- Joins a servo motor to the rear of a planetary gearbox on a robot's shoulder.
- Datum: the gearbox's rear face and its axis.
- Gearbox: 90 mm round, with a 41 mm pilot 2 mm high and four M4 threads, 13 mm deep, on a 55 mm circle. The heads of its eight M4 cover screws, 7 mm across and 4 mm high, stand on the rear face on an 81 mm circle.
- Its input hub, 34 mm across, stands from 3 to 21 mm behind that face and clamps the motor shaft over this length. The hub's M5 clamp screw lies 12 mm behind the face, 11.5 mm off the axis, and is turned from the side with a 4 mm hex key once the motor is on.
- Motor: 60 mm pilot 2.5 mm high, four M5 screws on a 75 mm circle, shaft 14 x 30 mm.
- Motor torque 3.75 N m peak.
- Dry, dusty hall. Yearly need: 450.

The length follows from the shaft. At 32 mm, a 30 mm shaft ends 2 mm from the gearbox, so the clamp grips it over its full 18 mm.

3.75 N m is little for any of the screws, so 6061 will do, milled from stock and painted. The neck is round, 68 mm, and 17 mm long. Behind it a 70 mm square, 15 mm thick, carries the four M5 threads, which lie outside the neck and go right through.

The 41 mm bore fits the gearbox's pilot and clears the hub by 3.5 mm. At the motor end a 60 mm recess, 3 mm deep, takes the pilot. A 54 mm well, 7.5 mm deep in all, and four 8 mm counterbores of the same depth sink the M4 heads below the motor's face, and M4 x 35 screws then hold 10.5 mm in the gearbox. A 6 mm hole through the neck, in line with the clamp screw, lets the key in; its inner end lies open in the well's floor.

The model, in build123d:

```python
"""Motor adapter."""

from math import cos, radians, sin, sqrt, tan
from build123d import *

CLEARANCE = {3: 3.4, 4: 4.5, 5: 5.5, 6: 6.6}
COUNTERBORE = {4: 8, 6: 11}
DRILL_POINT = 140
LEAD_IN = 0.5
GEAR_REAR_Z = 82
CLAMP_SCREW_R = 11.5
CLAMP_Z = 94
ADAPTER_L, ADAPTER_NECK_D, ADAPTER_NECK_L = 32, 68, 17
ADAPTER_SQUARE, ADAPTER_CORNER = 70, 5
ADAPTER_BORE, ADAPTER_WELL_D, ADAPTER_WELL_DEPTH = 41, 54, 7.5
ADAPTER_PCD, ADAPTER_WINDOW_W = 55, 8
ADAPTER_KEY_HOLE_D, ADAPTER_SPOT_D, ADAPTER_SPOT_DEPTH = 6, 8, 4
MOTOR_PILOT_D, MOTOR_PILOT_DEPTH, MOTOR_PCD = 60, 3, 75
UP = (Align.CENTER, Align.CENTER, Align.MIN)


def polar(r, angle):
    return r * cos(radians(angle)), r * sin(radians(angle))


def circle_of(pcd, count, start=0):
    return [polar(pcd / 2, start + k * 360 / count) for k in range(count)]


def turned_by(point, angle):
    x, y = polar(1, angle)
    return point[0] * x - point[1] * y, point[0] * y + point[1] * x


def half_section(points):
    """The face that is revolved about Z, from its (diameter, z) corners."""
    return Face(Wire.make_polygon([(d / 2, 0, z) for d, z in points]))


def point_length(d):
    return d / 2 / tan(radians(DRILL_POINT / 2))


class Drilled(BasePartObject):
    """A hole down from the work plane in (diameter, depth) steps, with a countersink of that diameter and the drill's point if asked."""

    def __init__(self, *steps, sink=0, point=False):
        first, (last, bottom) = steps[0][0], steps[-1]
        corners, top = [(0, 0), (sink, 0)] if sink else [(0, 0)], max(sink - first, 0) / 2
        for d, depth in steps:
            corners += [(d, -top), (d, -depth)]
            top = depth
        corners.append((0, -bottom - point * point_length(last)))
        super().__init__(Solid.revolve(half_section(corners), 360, Axis.Z), mode=Mode.SUBTRACT)


def facing(origin, normal):
    return Plane(origin, z_dir=normal)


def square_outline(side, corner):
    return [turned_by(p, a) for a in (0, 90, 180, 270) for p in ((side / 2, side / 2 - corner), (side / 2 - corner, side / 2))]


ADAPTER_OUTLINE = square_outline(ADAPTER_SQUARE, ADAPTER_CORNER)
ADAPTER_KEY_HOLE_Z = CLAMP_Z - GEAR_REAR_Z
ADAPTER_WINDOW_X = sqrt((ADAPTER_WELL_D / 2 - ADAPTER_WINDOW_W / 2 - 0.5) ** 2 - CLAMP_SCREW_R**2)  # its round end stops just short of the well's wall

with BuildPart() as adapter:
    Cylinder(ADAPTER_NECK_D / 2, ADAPTER_NECK_L, align=UP)
    with BuildSketch(Plane.XY.offset(ADAPTER_NECK_L)):
        Polygon(*ADAPTER_OUTLINE, align=None)
    extrude(amount=ADAPTER_L - ADAPTER_NECK_L)
    with Locations((0, 0, ADAPTER_L)):
        Drilled((MOTOR_PILOT_D, MOTOR_PILOT_DEPTH), (ADAPTER_WELL_D, ADAPTER_WELL_DEPTH), (ADAPTER_BORE, ADAPTER_L), sink=MOTOR_PILOT_D + 2 * LEAD_IN)
        with Locations(*circle_of(ADAPTER_PCD, 4)):
            Drilled((COUNTERBORE[4], ADAPTER_WELL_DEPTH), (CLEARANCE[4], ADAPTER_L))
        with Locations(*circle_of(MOTOR_PCD, 4, 45)):
            Drilled((5, ADAPTER_L - ADAPTER_NECK_L))
    with Locations(facing((0, 0, 0), (0, 0, -1))):
        Drilled((ADAPTER_BORE, 1), sink=ADAPTER_BORE + 2 * LEAD_IN)
    with Locations(facing((ADAPTER_NECK_D / 2, CLAMP_SCREW_R, ADAPTER_KEY_HOLE_Z), (1, 0, 0))):  # for the clamp screw's key
        Drilled((ADAPTER_SPOT_D, ADAPTER_SPOT_DEPTH), (ADAPTER_KEY_HOLE_D, ADAPTER_NECK_D / 2))
    with BuildSketch(Plane.XY.offset(ADAPTER_KEY_HOLE_Z)):  # the key's way lies open in the well's floor
        with Locations((ADAPTER_WINDOW_X / 2, CLAMP_SCREW_R)):
            SlotCenterToCenter(ADAPTER_WINDOW_X, ADAPTER_WINDOW_W)
    extrude(amount=ADAPTER_L, mode=Mode.SUBTRACT)

result = adapter.part
```
